The shaft end of a small toy-car motor needs an upright support on the car's deck. Another support holds the motor's far end, 27.7 mm away.

Zero is on the deck's top face, at the middle of this part's standing edge.

The deck is 2.5 mm thick. It has two slots, 4.4 × 2.6 mm, centred 4.55 mm to either side of zero, and between them a 2.4 mm hole for one 2.3 × 7 screw from below. The motor's round boss is 6.1 mm across and 1.6 mm long, with its axis 8 mm above the deck. The motor's face stands 0.1 mm from this part, and a turning pinion begins 4.5 mm from that face.

At stall the gear teeth load the boss with about 1.2 N. A switch stands 19 mm to one side. It is a dry indoor toy, built by pupils, 50,000 a year.

About 1 N is little, so the support can be a small laser-cut plate of 2.5 mm plywood. That holds the boss over 1.5 mm of its length and leaves 1.9 mm to the pinion.

The plate is 20 mm wide and 15.5 mm high, with its top corners cut off by 2 mm. The seat is a 6.2 mm hole, 0.1 mm larger than the boss: easy for a pupil to push on, yet moving the gear centres by only 0.05 mm. There is 4.4 mm of wood above it.

Two tabs, 4.3 mm long, plug into the deck's slots. The screw bites into a 1.5 mm slit between them and reaches 4.5 mm up, while the seat begins at 4.9 mm. A slit that ended below the seat would leave a thin web for the screw's point to split, so the slit runs right through into the hole.

The part in build123d (millimetres):

```python
"""Shaft clip, drawn lying flat: y is the height above the deck, and z runs through the plate from its pinion side."""

from build123d import *

PLY = 2.5
FIT = 0.1  # the seat is this much wider than the boss, as the deck's slots are than their tabs; PLY is set to each lot of sheet as measured
SLIT_W = 1.5
MOTOR_RISE = 8
BOSS_D = 6.1
CLIP_W = 20
CLIP_H = 15.5
CLIP_CHAMFER = 2
SHAFT_TAB_X, SHAFT_TAB_L = 4.55, 4.3


def clip_blank():
    with BuildSketch() as blank:
        Rectangle(CLIP_W, CLIP_H, align=(Align.CENTER, Align.MIN))
        chamfer(blank.vertices().group_by(Axis.Y)[-1], CLIP_CHAMFER)
    return blank.sketch


with BuildPart() as clip:
    with BuildSketch():
        add(clip_blank())
        with Locations((-SHAFT_TAB_X, 0), (SHAFT_TAB_X, 0)):
            Rectangle(SHAFT_TAB_L, PLY, align=(Align.CENTER, Align.MAX))
        # The slit runs through to the seat, so that the screw's point splits nothing
        Rectangle(SLIT_W, MOTOR_RISE, align=(Align.CENTER, Align.MIN), mode=Mode.SUBTRACT)
    extrude(amount=PLY)
    with Locations((0, MOTOR_RISE)):
        Hole((BOSS_D + FIT) / 2)  # seat for the front boss of a 130 motor

result = clip.part
```
